This is the still half of a detent that holds a drone's folding arm open and shut. Heights count from the underside of the arm's knuckle.

- It sits in an ear's pocket from -3.0 to -0.2: 11.0 mm round, with flats 8.4 apart whose mouth flares by 0.3 a side. It may arrive 10 degrees askew.
- The knuckle turns on it, with an 11.1 mm bore up to +2.3, and presses sideways with about 500 N in a hard landing.
- A 4 mm pin passes through.
- A sprung ridge, 1.6 mm wide and 10.9 long, rides on top. It stands 55 degrees to one side of the flats' direction when open, and 53.5 or 56.5 to the other when folded.
- The spring gives 37 N when open, 12.7 N/mm more as it is squeezed, and has 1.9 mm left.
- At both ends it must press the arm on its stop despite 4 degrees of play, and resist 0.12 N m.
- 80,000 a year, greased.

Every face can be formed along the axis, so a plain two-part mould will do: I injection-mould it from steel powder in a binder, sinter and harden it. Dry powder can't be pressed to this shape. Where the grooves run out over the flats, only 0.4 mm of steel is left under them, and they are 2.0 mm deep in a height of 5.2 mm, too much for one punch. No machining is left, which matters at 80,000 a year.

The grooves lie 63 degrees to each side. The ridge therefore stops 6.5 to 9.5 degrees short of the bottom, more than the 4 degrees of play, and keeps pushing. The first flank is 40 degrees: 37 N × tan 40° × 5.4 mm gives 0.17 N m before friction.

Past 1.05 mm the slope drops to 20 degrees. That still sends a released arm toward a stop, except within 8 degrees of half way: there the ridge's flat tip lies on the crest and the arm can stay, and friction widens this band. The ridge is lifted only 1.3 mm from open to crest, which leaves the spring 0.6 mm from solid.

The round is 10.9 mm, both key and journal, and the bore 4.1. The flats are 8.3 apart and taper by 0.45 mm over their lowest millimetre. With the pocket's flare they catch a cam that stands 10 degrees off and wind it in.

The model, in FreeCAD:

```python
"""Fixed cam. Keyed in the lower ear; its two grooves lie just past the stops, so that the spring draws the arm against them."""

import math
import FreeCAD as App
import Part
from FreeCAD import Vector

KNUCKLE_GAP = 0.2
CAM_D, CAM_FLATS, CAM_BORE = 10.9, 8.3, 4.1
CAM_LEAD = (0.45, 1)
SEAT_SUNK = 3.0
GROOVE_Z = 0.2
JOURNAL_TOP = 2.3
CAM_TIP = 1.6
CAM_RAMP, CAM_RAMP_W, CAM_LAND = 40, 1.05, 20  # the slope and width of a groove's flank, and the slope from there to half way
DETENT_ANGLE = 63


def cam_rise(aside):
    """The fixed cam's height over a groove's floor, so far aside from it."""
    return min(aside, CAM_RAMP_W) * math.tan(math.radians(CAM_RAMP)) + max(aside - CAM_RAMP_W, 0) * math.tan(math.radians(CAM_LAND))


def symmetric(right):
    """The corners of an outline, from those of its right half."""
    return right + [(-x, y) for x, y in reversed(right)]


def prism(points, along):
    """The closed outline through the points, extruded."""
    return Part.Face(Part.makePolygon(points + points[:1])).extrude(along)


def cam_groove():
    """A groove along x, with the slopes that lead down to it."""
    flank = [(CAM_TIP / 2 + aside, GROOVE_Z + cam_rise(aside)) for aside in (0, CAM_RAMP_W, CAM_D / 2)]
    # the last corner lies at the rim or beyond it, above the journal's top
    return prism([Vector(-CAM_D, y, z) for y, z in symmetric(flank)], Vector(2 * CAM_D, 0, 0))


(wide, long), flat = CAM_LEAD, CAM_FLATS / 2

# the key's flats and lead below, the full round of the journal above
key = symmetric([
    (flat - wide, -SEAT_SUNK),
    (flat, long - SEAT_SUNK),
    (flat, -KNUCKLE_GAP),
    (CAM_D, -KNUCKLE_GAP),
    (CAM_D, JOURNAL_TOP),
])
cam = Part.makeCylinder(CAM_D / 2, SEAT_SUNK + JOURNAL_TOP, Vector(0, 0, -SEAT_SUNK))
cam = cam.common(prism([Vector(x, -CAM_D, z) for x, z in key], Vector(0, 2 * CAM_D, 0)))

cam = cam.cut(Part.makeCylinder(CAM_BORE / 2, 20, Vector(0, 0, -10)))
for way in (1, -1):
    cam = cam.cut(cam_groove().rotated(Vector(0, 0, 0), Vector(0, 0, 1), 90 + way * DETENT_ANGLE))

result = cam
Part.show(result)
```
